A thumb latch keeps a slide-on battery in its dock. y runs along the dock, and the battery leaves towards +y; z points away from the wearer.
- Battery's keeper: 16 mm wide, a tooth from y -52.5 to -49.8 that rises from z 26.5 to 28. Hold it against a 50 N pull.
- Pivot: a 2 mm steel pin at y -59, z 27.3.
- Room: a trough 22.6 mm wide from y -70 to -46.5, floor at z 23, open at the top and at both ends. The dock's face beside it is at z 34.
- Return spring: 4.5 mm across, at y -65.5, standing on z 22; 9 mm long when fitted.
- Pressing the outer end must free the battery. With no battery in place the latch stays level.
- Rain and sweat reach it; it is worked by fingers several times a day.
- 150 a year.

The latch is a rocker: press the tail at y -70 and the hook at the other end lifts. It is moulded in ABS, in a tool that opens straight up and down; only the cross hole for the pin is drilled.

The hook drops behind the tooth to z 26.5, a grip of 1.5 mm. Its middle is level with the pin, so a pull on the battery goes straight into the pin and does not turn the latch open. A swing of 18 deg lifts the hook to about z 29.5, clear of the tooth.

Two heels work on the trough's floor. One beside the pin keeps the latch level against the spring, and one at the tail ends the stroke.

It is 22 mm wide and hollow underneath, with four webs round the pin, 6.8 mm thick in all. With about 2.1 mm beside the hole, 50 N makes 50 / (6.8 × 2.1) = 3.5 MPa. The top stands 0.5 mm above the dock's face, so a thumb finds it.

CAD program (OpenSCAD, mm):

```openscad
// Battery latch.

$fn = 96;
eps = 0.01;

WALL = 2;
SEAM = 0.3;
RIB_T = 1.4;
DRAFT_ANGLE = 1;
DRAFT = tan(DRAFT_ANGLE);  // walls
DOCK_Y = [-70, 40];
BLOCK_Y = -46.5;
BLOCK_TOP = 34;
LATCH_HALF = 11;
LATCH_PIN = [-59, 27.3];
LATCH_FLOOR = 23;
LATCH_SWING = 18;
SPRING_Y = -65.5;
LATCH_SEAM_Y = -52;
LATCH_EYE = 2.2;
KEEPER_Z = [23.5, 26.5];
KEEPER_TOOTH = [-52.5, -49.8, 28];
LATCH_SPRING = [0.5, 4.5, 9, 12];  // wire, outside, fitted and free length
LATCH_UNDER = KEEPER_TOOTH[2] + 0.4;

module block(x, y, z) {
    translate([x[0], y[0], z[0]])
        cube([x[1] - x[0], y[1] - y[0], z[1] - z[0]]);
}

// A YZ profile, extruded along x to both sides of the middle.
module extrude_x(length) {
    rotate([90, 0, 90])
        linear_extrude(height = length, center = true)
            children();
}

// A drafted block, true to size at z[0] and narrower toward z[1] (wider if slope is negative).
module tapered(x, y, z, slope = DRAFT) {
    wide = x[1] - x[0];
    long = y[1] - y[0];
    high = abs(z[1] - z[0]);
    less = 2 * slope * high;
    translate([(x[0] + x[1]) / 2, (y[0] + y[1]) / 2, z[0]])
        mirror([0, 0, z[1] < z[0] ? 1 : 0])
            linear_extrude(height = high, scale = [(wide - less) / wide, (long - less) / long])
                square([wide, long], center = true);
}

// Cuts the edge between the top and the drafted back wall.
module back_chamfer(size, top) {
    back = DOCK_Y[0] + DRAFT * (top - LATCH_UNDER);
    a = [back + size, top];
    b = [back - size * sin(DRAFT_ANGLE), top - size * cos(DRAFT_ANGLE)];
    upper = a + (a - b) / 2;
    lower = b - (a - b) / 2;
    extrude_x(2 * LATCH_HALF + 2)
        polygon([upper, lower, [lower[0], upper[1]]]);
}

// Its pin lies in line with the keeper's pull. One heel holds it level without a battery, the other ends its stroke.
module latch_moulding() {
    under = LATCH_UNDER;
    nose = BLOCK_Y - 0.5;
    hook = KEEPER_TOOTH[1] + SEAM;
    y = LATCH_PIN[0];
    z = LATCH_PIN[1];
    across = [-LATCH_HALF, LATCH_HALF];
    tail_z = z - (z - LATCH_FLOOR - (y - DOCK_Y[0]) * sin(LATCH_SWING)) / cos(LATCH_SWING);
    top = BLOCK_TOP + 0.5;
    seat = LATCH_SPRING[1] + 1.1;
    barrel = 3.2;

    difference() {
        union() {
            intersection() {
                union() {
                    extrude_x(2 * LATCH_HALF) {
                        polygon([
                            [hook, KEEPER_Z[1]],
                            [nose - 1.4, KEEPER_Z[1]],
                            [nose, KEEPER_Z[1] + 1.4],
                            [nose, under + eps],
                            [hook, under + eps]
                        ]);
                        hull()
                            for (h = [z, 2 * under - z])
                                translate([y, h]) circle(r = barrel);
                    }
                    tapered(across, [y + 1, y + 4.7], [LATCH_FLOOR, under + eps], slope = -DRAFT);
                    block(across, [DOCK_Y[0], DOCK_Y[0] + 1.3], [tail_z, under + eps]);
                }
                tapered(across, [DOCK_Y[0], nose], [under, LATCH_FLOOR - eps]);
            }
            difference() {
                tapered(across, [DOCK_Y[0], nose], [under, top]);
                back_chamfer(2, top);
            }
        }
        block(across, [LATCH_SEAM_Y, LATCH_SEAM_Y + 2 * SEAM], [BLOCK_TOP, top + eps]);
        translate([0, SPRING_Y, under - eps])
            cylinder(d = seat, h = LATCH_FLOOR - 1 + LATCH_SPRING[2] - under + eps);

        // it is cored out between four webs, which carry the pin
        for (side = [0, 1])
            mirror([side, 0, 0])
                tapered([seat / 2 + RIB_T, LATCH_HALF - WALL], [DOCK_Y[0] + WALL, hook - SEAM], [LATCH_FLOOR - eps, top - WALL]);
        tapered([-seat / 2, seat / 2], [y - 1.5, hook - SEAM], [LATCH_FLOOR - eps, top - WALL]);
    }
}

difference() {
    latch_moulding();
    translate([0, LATCH_PIN[0], LATCH_PIN[1]])
        rotate([0, 90, 0])
            cylinder(d = LATCH_EYE, h = 2 * LATCH_HALF + 2 * eps, center = true);
}
```
